- The soft, non-slip surface on top of a pool robot's handle, held by wet hands that lift up to 200 N.
- It covers a hard ASA moulding, arched so that its lower edge follows R250. This is 26 mm wide at that edge and 14.5 mm high, with sides leaning in 4° and top edges of R7.
- Datum: middle of the arch. A matching soft layer under the bar ends at x = ±56, and the two should line up.
- Two 2 mm air holes in the hard part, at (2.8, -4.6) and (-2.8, 4.6) in plan, must stay open.
- It must not creep or peel in sun and chlorinated water.
- Yearly need: 20,000.

A separate sleeve could creep along the bar under a wet hand, so the grip is moulded straight onto the hard half as a second shot of TPE. The hard part stays on its core, and two pins keep the air holes open. Only the bond holds the layer, and ordinary TPE hardly sticks to ASA. It must be a SEBS grade modified to bond to ASA and stabilised against sunlight, and its peel strength after soaking in chlorinated water is still to be tested.

The layer is 2 mm thick all over and 112 mm long, which lines it up with the layer underneath and leaves room for a broad hand. It ends on the joint's arc, so the handle's halves still close hard on hard.

Twenty dimples in two staggered rows run along the top. They are 0.8 mm deep, which leaves 1.2 mm of rubber under them. The air holes come out in the middle of two of these dimples, where they don't show and a palm is less likely to seal them.

The part in build123d (millimetres):

```python
"""Upper grip."""

import math
from build123d import *

SIDES = (-1, 1)  # across the bar, toward -y and +y
FINE_DRAFT = 0.6  # bores, bosses and running faces
HANDLE_ARC_R = 250
HANDLE_HALF = 103
HANDLE_WIDTH, HANDLE_DEPTH, HANDLE_EDGE_R = 26, 29, 7
GRIP_HALF, GRIP_T, GRIP_DIMPLES, GRIP_DIMPLE_STEP = 56, 2, 10, 2.4
GRIP_ROWS = {1: [(4.6, 19.7)], -1: [(17.8, 6.5), (15.7, 13.7), (10.5, 18.6)]}  # upper and lower half: the centres of the dimples, across and out
GRIP_VENT_D = 2


def lean(length, angle=FINE_DRAFT):
    """How far a drafted face moves in over this length."""
    return length * math.tan(math.radians(angle))


def lathe(points, mode=Mode.ADD, at=((0, 0),)):
    """Revolves a profile of (r, z) about upright axes; a third number is the radius of that corner."""
    profile = Face(Wire.make_polygon([(r, 0, z) for r, z, *_ in points]))
    for r, z, radius in (point for point in points if len(point) == 3):
        profile = profile.fillet_2d(radius, [profile.vertices().sort_by_distance((r, 0, z))[0]])
    add([Pos(x, y) * Solid.revolve(profile, 360, Axis.Z) for x, y in at], mode=mode)


def boss(d, root, tip, at=((0, 0),), mode=Mode.ADD, draft=FINE_DRAFT):
    """Round bosses or cores, d across at the tip and wider toward the root."""
    lathe([(0, root), (d / 2 + lean(abs(tip - root), draft), root), (d / 2, tip), (0, tip)], mode, at)


def bore(d, z0, z1, at=((0, 0),)):
    """Plain holes from z0 to z1."""
    boss(d, z0, z1, at, Mode.SUBTRACT, 0)


def handle_core(grow=0):
    """All that lies inside the arc on which the two halves meet."""
    return Solid.make_cylinder(HANDLE_ARC_R + grow, 200, Plane((0, -100, -HANDLE_ARC_R), x_dir=(0, 0, -1), z_dir=(0, 1, 0)))


def handle_bar(grow=0, half=HANDLE_HALF):
    """The arched bar, grown all round, with drafted ends."""
    w, d, end = HANDLE_WIDTH / 2 + grow, HANDLE_DEPTH / 2 + grow, half + grow
    waist = math.sqrt(HANDLE_ARC_R**2 - end**2) - HANDLE_ARC_R
    with BuildPart() as part:
        with BuildSketch(Plane(Pos(0, 0, -HANDLE_ARC_R) * Rot(0, -30, 0) * Pos(0, 0, HANDLE_ARC_R) * Plane.YZ.location)) as section:
            Polygon((w, 0), (w - lean(d, 4), d), (-w + lean(d, 4), d), (-w, 0), (-w + lean(d, 4), -d), (w - lean(d, 4), -d), align=None)
            fillet([v for v in section.vertices() if abs(v.Y) > 1], HANDLE_EDGE_R + grow)
        revolve(axis=Axis((0, 0, -HANDLE_ARC_R), (0, 1, 0)), revolution_arc=60)
        with BuildSketch(Plane.XZ):
            up, down = (lean(50, 2), lean(50, 2)) if half < HANDLE_HALF else (lean(50, 3), lean(50, 24))
            Polygon((end, waist), (end - up, waist + 50), (up - end, waist + 50), (-end, waist), (down - end, waist - 50), (end - down, waist - 50), align=None)
        extrude(amount=30, both=True, mode=Mode.INTERSECT)
    return part.part


def grip_vents():
    across, out = GRIP_ROWS[1][0]
    return [(-side * lean(HANDLE_ARC_R + out, GRIP_DIMPLE_STEP / 4), side * across) for side in SIDES]


way = 1

with BuildPart() as part:
    add(handle_bar(GRIP_T, GRIP_HALF - GRIP_T))
    add(handle_core(), mode=Mode.SUBTRACT if way > 0 else Mode.INTERSECT)
    add(handle_bar(), mode=Mode.SUBTRACT)
    for row, (across, out) in enumerate(GRIP_ROWS[way]):
        for side in SIDES:
            turns = [(k - (GRIP_DIMPLES - 1) / 2 + side * (-1) ** row / 4) * GRIP_DIMPLE_STEP for k in range(GRIP_DIMPLES)]
            with Locations([Pos(0, 0, -HANDLE_ARC_R) * Rot(0, turn, 0) * Pos(0, side * across, HANDLE_ARC_R + way * out) for turn in turns]):
                Sphere(4, rotation=(0, 90, 0) if way > 0 else (0, -90, 0), mode=Mode.SUBTRACT)
    if way > 0:
        bore(GRIP_VENT_D, 0, HANDLE_DEPTH, grip_vents())

result = part.part
```
